The manikin's hips run free for walking and are clamped for a seated pose. Clamping is done from outside the hip with a hand key, and this part does it.

Depths are from the surface of the hip. An M6 stud, which stands still and has a nylon patch that keeps a nut where it is left, ends 8 mm down. It stands in the middle of a 9 mm bore that begins 4.3 mm down and goes on for over 100 mm. Above that bore is a recess 20.4 mm wide with a disc spring in it: 20 mm outside, 10.2 mm bore, 1.1 mm thick, 1.55 mm high when free, its top 1.45 mm down. It lies on a shim 1 mm thick with a 14 mm bore. The spring must stay centred.

Free, your part just touches the spring. Clamping closes a 0.2 mm gap elsewhere and then presses the spring down by 0.35 mm, to 1500 N. Less than one turn should do it. Trousers slide over the place, so keep within 0.5 mm of the surface. Yearly quantity: 12.

The stud ends well below the surface, so the nut has to go down to it: a thin cap with a long threaded sleeve, turned from stainless 303.

The cap is 20 mm across and 1.6 mm thick. It stands 0.15 mm proud when free and sinks when clamped. A 10 mm pilot under it centres the spring. The sleeve is 8.6 mm outside, 0.2 mm clear all round in the 9 mm bore, and reaches 15 mm below the cap.

Only its lower 10.5 mm is threaded, and about 8.5 mm of that engages the stud when free. The wall over the M6 thread is 1.3 mm: 1500 N on 29.8 mm² is 50 MPa.

M6 has a pitch of 1 mm. Closing 0.2 mm, pressing the spring down by 0.35 and taking up some 0.1 of give in stud and blade therefore takes about two thirds of a turn. The socket is a 5 mm hexagon, 3.5 mm deep, which runs down through the cap and the pilot.

The model, in CadQuery:

```python
"""Hip nut. z = 0 is the underside of its cap, 1.45 below the surface of the hip when free; z points outward."""

import math
import cadquery as cq

CAP_D = 20
CAP_T = 1.6
HIP_SPRING_H = 1.55
HIP_NUT_D, HIP_NUT_PILOT, HIP_NUT_END, HIP_NUT_THREAD, HIP_KEY_AF, HIP_KEY_DEPTH = 8.6, 10, -15, -4.5, 5, 3.5  # M6
HIP_NUT_PROFILE = [(3, HIP_NUT_END), (HIP_NUT_D / 2 - 0.3, HIP_NUT_END), (HIP_NUT_D / 2, HIP_NUT_END + 0.3), (HIP_NUT_D / 2, 0.1 - HIP_SPRING_H), (HIP_NUT_PILOT / 2, 0.1 - HIP_SPRING_H),
                   (HIP_NUT_PILOT / 2, 0), (CAP_D / 2, 0), (CAP_D / 2, CAP_T - 0.4), (CAP_D / 2 - 0.4, CAP_T), (2.5, CAP_T), (2.5, HIP_NUT_THREAD), (3, HIP_NUT_THREAD)]

nut = cq.Workplane("XZ").polyline(HIP_NUT_PROFILE).close().revolve(360, (0, 0), (0, 1))
key = (
    cq.Workplane("XY", origin=(0, 0, CAP_T))
    .polygon(6, HIP_KEY_AF / math.cos(math.pi / 6))
    .extrude(-HIP_KEY_DEPTH)
)

result = nut.cut(key)
```
